Job: carry a 25 mm piston's force to the moving yoke of an air slide. All positions are from the rod's yoke end.

- Yoke end: a flat sleeve drawn on by an M6 screw, entering 8.3 mm. The rod must be held against turning while this is tightened.
- Seal and bush, both for a 10 mm rod: over the full travel they touch it from 4.05 to 47 mm.
- Piston: two halves, together 24 mm long, 7 mm bore, starting beyond 47 mm. An M6 nut, tightened to 3 N m, clamps them with about 2.5 kN. A 1 mm O-ring seals each half, 5 mm either side of their joint.
- The cylinder's rear cap comes within 80.8 mm.

At 10 bar the piston pushes with 491 N and pulls with 412 N, at up to 0.8 m/s. Filtered air may be damp. Number needed: 3,000 a year.

Damp air and a running seal call for stainless steel; 303 turns well. The rod is turned from both ends and its running face ground to 9.96 mm.

The shoulder for the piston is at 47.5 mm, 0.5 mm beyond the bush's reach. From there a 6.97 mm spigot carries the two halves, with a groove for each O-ring, and ends in an M6 thread. At 80.5 mm the rod stays 0.3 mm off the rear cap.

The weakest section is the thread relief, 4.6 mm across or 16.6 mm². Clamp and pull together make at most (2,500 + 412) / 16.6 = 175 MPa. About half of the nut's 3 N m also twists this section, with 16 × 1,500 / (π × 4.6³) = 78 MPa of shear. Together that is √(175² + 3 × 78²) = 221 MPa, below the steel's yield of about 240 MPa, but not by much.

The yoke end is tapped M6, 10 mm deep. Two spanner flats, 9 mm across and 3.1 mm long, take a spanner up to 3 mm thick. A 1 mm ramp at the tip leads the seal on. Behind it, flats with a square end would leave a step 0.48 mm high, which can cut the seal's lip as it is pushed on. So they rise from 3.1 mm at 30° to the rod's axis and come out at 3.93 mm, where the running seal, which reaches to 4.05 mm, never meets them. Their edges are smoothed after grinding.

CAD program (CadQuery, mm):

```python
"""Piston rod. Origin: the end at the yoke."""

import math
import cadquery as cq

ROD_D = 10
G18 = 9.728  # G1/8 to ISO 228, 28 threads an inch
STOP_THREAD = 16  # M16x1
PITCH = {3: 0.5, 4: 0.7, 5: 0.8, 6: 1, 8: 1.25, G18: 0.907, STOP_THREAD: 1}
TAP_DRILL = {3: 2.5, 4: 3.3, 5: 4.2, 6: 5, 8: 6.8, G18: 8.8, STOP_THREAD: 15}
RUN_OUT = 2  # pitches of drilled hole under a blind thread
POINT = 140  # drill point
LEAD = 0.3  # chamfer at the mouth of a hole
GAP = 3.5  # from yoke to body
TABLE_X0 = -GAP
PISTON_X = 58  # middle of the piston; this, TABLE_X0 and ROD_X count from the body's front face, not from the rod's end
HALF_L = 12
PISTON_BORE = 7
COUPLING_T = 2
ROD_X = TABLE_X0 + COUPLING_T
ROD_PLAY, SPIGOT_PLAY = 0.04, 0.03
ROD_SHOULDER = PISTON_X - HALF_L - ROD_X
ROD_NUT_Z = ROD_SHOULDER + 2 * HALF_L
ROD_L = ROD_NUT_Z + 9
ROD_THREAD, ROD_CHAMFER, ROD_RELIEF_D, ROD_RELIEF_W = 10, 0.7, 4.6, 2
ROD_RAMP, ROD_AF, ROD_FLAT_L = 1, 9, 3.1
RAMP_SLOPE = math.tan(math.radians(30))  # from the flats up to the running face, to spare the seal's lip
SPIGOT_RING = 5.5
SPIGOT_GROOVE_W = 1.3
SPIGOT_GROOVE_Z = (ROD_SHOULDER + HALF_L - 5, ROD_SHOULDER + HALF_L + 5)  # one under each half
BOTH = (-1, 1)


def turned(points):
    """A round piece from its (radius, z) outline, revolved about z."""
    return cq.Workplane("XZ").polyline(points).close().revolve(360, (0, 0, 0), (0, 1, 0))


def point_length(d):
    return d / 2 / math.tan(math.radians(POINT / 2))


def drilled_depth(thread, deep):
    return deep + RUN_OUT * PITCH[thread]


def tapped(thread, deep):
    """A tapped hole up from z = 0, with a chamfered mouth and the drill's point."""
    drill, drilled = TAP_DRILL[thread], drilled_depth(thread, deep)
    return turned([(0, 0), (thread / 2 + LEAD, 0), (thread / 2, LEAD), (thread / 2, deep),
                   (drill / 2, deep), (drill / 2, drilled), (0, drilled + point_length(drill))])


def groove(d, outside_d, z, wide):
    """A ring groove."""
    return turned([(d / 2, z), (outside_d / 2, z), (outside_d / 2, z + wide), (d / 2, z + wide)])


r, spigot, thread, relief_z = (ROD_D - ROD_PLAY) / 2, (PISTON_BORE - SPIGOT_PLAY) / 2, 6 / 2, ROD_NUT_Z - ROD_RELIEF_W
rod = turned([(0, 0), (r - LEAD, 0), (r, ROD_RAMP), (r, ROD_SHOULDER), (spigot, ROD_SHOULDER), (spigot, relief_z - ROD_RAMP), (thread, relief_z),
              (thread, ROD_L - ROD_CHAMFER), (thread - ROD_CHAMFER, ROD_L), (0, ROD_L)])
rod = rod.cut(groove(ROD_RELIEF_D, ROD_D, relief_z, ROD_RELIEF_W))
for z in SPIGOT_GROOVE_Z:
    rod = rod.cut(groove(SPIGOT_RING, ROD_D, z - SPIGOT_GROOVE_W / 2, SPIGOT_GROOVE_W))
rod = rod.cut(tapped(6, ROD_THREAD))
for side in BOTH:
    flat = [(ROD_AF / 2, 0), (ROD_AF / 2, ROD_FLAT_L), (ROD_D, ROD_FLAT_L + (ROD_D - ROD_AF / 2) / RAMP_SLOPE), (ROD_D, 0)]
    rod = rod.cut(cq.Workplane("XZ").polyline([(side * x, z) for x, z in flat]).close().extrude(ROD_D, both=True))  # spanner flats, edges smoothed after grinding

result = rod
```
